The hood of our floor robot tilts up from hinges at the rear, and a quarter-turn lock near the front holds it down. I need the fixed part that the lock's cam catches under.

Take heights from the steel platform and depths inward from the hood's inner face. The platform's edge is at depth 3. The cam is a flat steel finger 16 wide and 2 thick, lying at depth 9 to 11. Locked, it points forward, centred at height 131, with its tip 42 ahead of the lock's axis. Unlocked, it hangs straight down from that axis.

When the hood comes down, its lower edge passes this part and may be a few millimetres out of line. It must not hang up. Someone may tug the locked hood upward with 300 N. One per machine, 200 a year.

The catch is a hook, and a flat plate on edge makes one without a bend. I cut it by laser from 6 mm S235 and weld its 42 mm foot to the platform. It stands 36 mm ahead of the lock's axis, so the cam's tip passes right under it, while the hanging cam stays clear.

The finger's underside is at height 141, which leaves 2 mm over the cam's upper edge. It juts 18 mm toward the hood and stops 3 mm short of it. The throat behind it leaves about 10 mm inside the cam. Above the finger the outline slopes back, so a hood that comes down out of line is led outward.

The 300 N acts about 22 mm from the middle of the post just below the finger, where the post is 22 wide. That makes 6.6 N·m on 490 mm³, or 13 MPa. The post widens toward the foot.

The model, in FreeCAD:

```python
"""Hood keeper.

z is the height above the ground: the platform's top is at z = 534.
y runs outward from the machine's middle: the hood's inner face is at y = 385.
x = 0 is the middle of the plate's thickness, 36 ahead of the lock's axis.
"""

import math
import FreeCAD as App
import Part
from FreeCAD import Vector

HALF_W = 390
COVER_T = 2
CAM_W = 16
FRAME_Z = 530
PLATFORM_T = 4
LUG_T = 6
TAB_T = 6
FLOOR_Z = FRAME_Z + PLATFORM_T
EDGE_Y = HALF_W - COVER_T - TAB_T
HOOD_LOCK_Z = 665
KEEPER_PLAY = 2


def outline(corners, x):
    """A face at x through corners (y, z) or (y, z, radius)."""
    ends = []
    for before, corner, after in zip([corners[-1], *corners], corners, [*corners[1:], corners[0]]):
        p = Vector(x, *corner[:2])
        if len(corner) == 2:
            ends.append([p])
            continue
        a, b = ((Vector(x, *q[:2]) - p).normalize() for q in (before, after))
        half = a.getAngle(b) / 2
        leg = corner[2] / math.tan(half)
        ends.append([p + a * leg, p + (a + b).normalize() * (corner[2] * (1 / math.sin(half) - 1)), p + b * leg])
    edges = []
    for here, there in zip(ends, [*ends[1:], ends[0]]):
        if len(here) == 3:
            edges.append(Part.Arc(*here).toShape())
        if (there[0] - here[-1]).Length > 1e-6:
            edges.append(Part.LineSegment(here[-1], there[0]).toShape())
    return Part.Face(Part.Wire(edges))


def plate(corners, t, x):
    return outline(corners, x).extrude(Vector(t, 0, 0))


finger, throat = HOOD_LOCK_Z + CAM_W / 2 + KEEPER_PLAY, EDGE_Y - 18
keeper = plate([(throat - 34, FLOOR_Z), (throat + 8, FLOOR_Z), (throat, finger - 60, 20), (throat, finger, 2), (EDGE_Y, finger, 1), (EDGE_Y, finger + 10, 3),
                (throat + 4, finger + 26, 4), (throat - 20, finger + 26, 8)], LUG_T, -LUG_T / 2)

result = keeper
Part.show(result)
```
